- Hangs the upper right rear corner of an 89.5 kg inverter on its wall bracket, and gives a hand grip and an M12 lifting point there.
- Datums: the bracket slot's height, the back plate's rear face, the housing's right side.
- Back plate: blind M6 threads 25 mm in from the side, at heights -68, 17 and 102 mm.
- Bracket: a 6 mm tab, 17 to 23 mm in, ±3 mm. Its open-topped slot is 13 mm wide, 123 mm behind the plate. A 7 mm locking hole lies 18 mm further back and 8 mm lower.
- A terminal box hides the side up to height 118 mm and 73 mm back; its hinges reach 91 mm.
- Room: 39 mm inward, 180 mm back, 174 mm up.
- Loads: four times the weight over four slots, 0.88 kN upward here; the weight hangs about 120 mm in front of the slots, whose two levels are 302 mm apart, so 0.70 kN rearward too; 250 N by hand; 500 N by hoist.
- Outdoors. No welding.
- 20,000 a year.

One piece has to offer a peg, a grip and two threads, and welding is ruled out. Die-cast A380 gives all of them, with powder coat against the weather.

The rail is a channel 12 mm deep with a 4.5 mm skin, smooth outside. A 5 mm flange takes three M6 screws. The peg stands 123 mm behind the back plate, so a 4.5 mm rib ties its boss to the flange.

The peg is 12.6 mm thick at its root and cored. With the tab at the far end of its play, the lever is 9 mm. Lift and pull together make 1.12 kN: 1,120 × 9 / 194 mm³ = 52 MPa.

In the rail as a whole I estimate 120 MPa for 1.0 kN of lift alone, when the lowest flange screw holds 1,000 × 123 / 170 = 720 N. With the true lift and pull it holds (880 × 123 + 700 × 17) / 170 + 700 / 3 = 940 N, which makes some 155 MPa against a yield of 160. That is hardly any margin, and still to be tested, with both loads on. If the flange gives, it must be 6 mm thick, which brings this to about 110 MPa.

The terminal box decides the rest. The grip, a 44 × 102 mm opening with a deep rim, starts 95 mm behind the plate, just clear of the hinges. The M12 thread sits 29 mm above the box and is 18 mm long. An M5 thread takes the screw that locks the peg in its slot.

The part in CadQuery (millimetres):

```python
"""Upper rail right.

x = 0 is its outer face, 2 mm inward of the housing's right side; y = 0 is the back plate's rear face, z = 0 the peg's axis.
"""

import cadquery as cq


def row(count, pitch, middle=0):
    return [middle + (k - (count - 1) / 2) * pitch for k in range(count)]


CLEAR = {3: 3.4, 4: 4.5, 5: 5.5, 6: 6.6, 8: 9}
DRAFT = 1.5
SEAT_DRAFT = 0.6
CAST_R = 0.8
RIB_R = 1.5
BACK_Y = 180
RAIL_X, RAIL_DEPTH, RAIL_T, RAIL_FLANGE, RAIL_FLANGE_T, RAIL_FLANGE_ROOT, RAIL_SCREW_X = 442, 12, 4.5, 34, 5, 5.1, 419
UPPER_RAIL_SCREWS = (530, 615, 700)
GRIP, GRIP_DEPTH, GRIP_T, GRIP_RIBS, GRIP_RIB_PITCH = (44, 102, 14), 16, 3, 9, 8
EYE_THREAD, LOCK_AT = 12, (321, 590)
RIGHT_RAIL = [(179, 514, 0), (212, 514, 5), (217, 574, 6), (335, 576, 5), (335, 756, 14), (179, 756, 0)]
RIGHT_GRIP_AT, RIGHT_EYE_AT = (297, 682), (219, 745)  # grip behind the terminal box, eye above it
EYE_BOSS = (19, 21, 2)
EYE_DEPTH = 18
LOCK_BOSS_D = 11
PEG_Y = 303
UPPER_PEG_Z = 598
PEG_D = 13
PEG_L = 28
PEG_BOSS_D = 15
PEG_RIB_T = 4.5


def seen(point):
    """A point in (y, z), from the back plate and the peg."""
    return point[0] - BACK_Y, point[1] - UPPER_PEG_Z


def across(x, at=(0, 0)):
    """A workplane across x, with its origin at a point in (y, z)."""
    return cq.Workplane("YZ", origin=(x, *at))


def rounded(width, height, radius):
    return cq.Sketch().rect(width, height).vertices().fillet(radius).reset()


def grown(size, by):
    """A rounded rectangle's width, height and radius, offset all round."""
    return size[0] + 2 * by, size[1] + 2 * by, size[2] + by


def outline(corners):
    """A polygon; a corner's third value is its radius."""
    points = [seen(c) for c in corners]
    sketch = cq.Sketch().polygon([*points, points[0]])
    for (a, b), (_, _, radius) in zip(points, corners):
        if radius:
            sketch = sketch.reset().vertices(cq.selectors.NearestToPointSelector((a, b, 0))).fillet(radius)
    return sketch.reset()


def floor(part):
    """The inner face of the rail's outer wall."""
    return part.faces("|X").filter(lambda face: abs(face.Center().x + RAIL_T) < 0.01)


def foot(at, width, height):
    """Selects the edges where a boss stands on the floor."""
    y, z = at
    return cq.selectors.BoxSelector(
        (-RAIL_T - 0.1, y - width / 2 - 0.1, z - height / 2 - 0.1),
        (-RAIL_T + 0.1, y + width / 2 + 0.1, z + height / 2 + 0.1),
    )


peg = (PEG_Y - BACK_Y, 0)
grip, eye, lock = seen(RIGHT_GRIP_AT), seen(RIGHT_EYE_AT), seen(LOCK_AT)

# A cast channel, smooth outside, with a flange for the back plate and a peg for the wall bracket, whose boss a rib ties to the flange.
# Its origin is on the outer face, level with the peg.
face = outline(RIGHT_RAIL)
inside = face.wires().val().offset2D(-RAIL_T)[0]
face.reset()
hollow = (
    cq.Sketch()
    .face(inside)
    .push([(0, 0)]).rect(2 * RAIL_FLANGE_ROOT, 400, mode="s")
    .push([(peg[0] / 2, 0)]).rect(peg[0], PEG_RIB_T, mode="s")
    .push([peg]).circle(PEG_BOSS_D / 2, mode="s")
    .reset()
    .clean()
    .vertices(cq.selectors.BoxSelector((0, -3, -1), (peg[0] - 3, 3, 1)))
    .fillet(2 * RIB_R)
    .reset()
)

part = across(-RAIL_DEPTH).placeSketch(face).extrude(RAIL_DEPTH, taper=DRAFT)
part = part.cut(across(-RAIL_DEPTH).placeSketch(hollow).extrude(RAIL_DEPTH - RAIL_T, taper=2 * DRAFT))

low, high = min(UPPER_RAIL_SCREWS) - UPPER_PEG_Z - 11, max(UPPER_RAIL_SCREWS) - UPPER_PEG_Z + 11
part = part.union(
    across(-RAIL_DEPTH, (0, (low + high) / 2))
    .rect(2 * RAIL_FLANGE_ROOT, high - low)
    .extrude(-(RAIL_FLANGE - RAIL_DEPTH), taper=SEAT_DRAFT)
)
part = part.cut(cq.Workplane("XZ").rect(100, 400).extrude(20))  # flat against the back plate

seats = [(RAIL_SCREW_X - RAIL_X, z - UPPER_PEG_Z) for z in UPPER_RAIL_SCREWS]
part = part.cut(cq.Workplane("XZ").pushPoints(seats).circle(CLEAR[6] / 2).extrude(-RAIL_FLANGE_T))
part = floor(part).edges().fillet(CAST_R)

part = part.union(across(-RAIL_DEPTH, peg).circle((PEG_D - 0.4) / 2).extrude(-(PEG_L - RAIL_DEPTH), taper=DRAFT))
part = part.cut(across(-PEG_L, peg).circle(3).extrude(PEG_L - RAIL_T - 1, taper=2 * DRAFT))

# With a grip, a thread for a lifting eye and one for the lock screw
grip_boss = grown(GRIP, GRIP_T)
part = (
    part
    .union(across(-RAIL_T, grip).placeSketch(rounded(*grip_boss)).extrude(-(GRIP_DEPTH - RAIL_T), taper=DRAFT))
    .union(across(-RAIL_T, eye).placeSketch(rounded(*EYE_BOSS)).extrude(-(EYE_DEPTH - RAIL_T), taper=DRAFT))
    .union(across(-RAIL_T, lock).circle(LOCK_BOSS_D / 2).extrude(-(RAIL_DEPTH - RAIL_T), taper=DRAFT))
)
part = (
    floor(part)
    .edges(foot(grip, *grip_boss[:2]) + foot(eye, *EYE_BOSS[:2]) + foot(lock, LOCK_BOSS_D, LOCK_BOSS_D))
    .fillet(CAST_R)
)

part = part.cut(across(0, grip).placeSketch(rounded(*GRIP)).extrude(-EYE_DEPTH, taper=DRAFT))
ribs = [(GRIP[0] / 2 - 1, z) for z in row(GRIP_RIBS, GRIP_RIB_PITCH)]
part = part.union(
    across(-GRIP_DEPTH, grip).pushPoints(ribs).circle(4.5 / 2).extrude(GRIP_DEPTH - 2 * GRIP_T, taper=DRAFT)
)  # finger ribs
part = part.cut(across(0, eye).circle(EYE_THREAD / 2).extrude(-EYE_DEPTH))  # M12 for a lifting eye
part = part.cut(across(0, lock).circle(5 / 2).extrude(-RAIL_DEPTH))  # M5

result = part
```
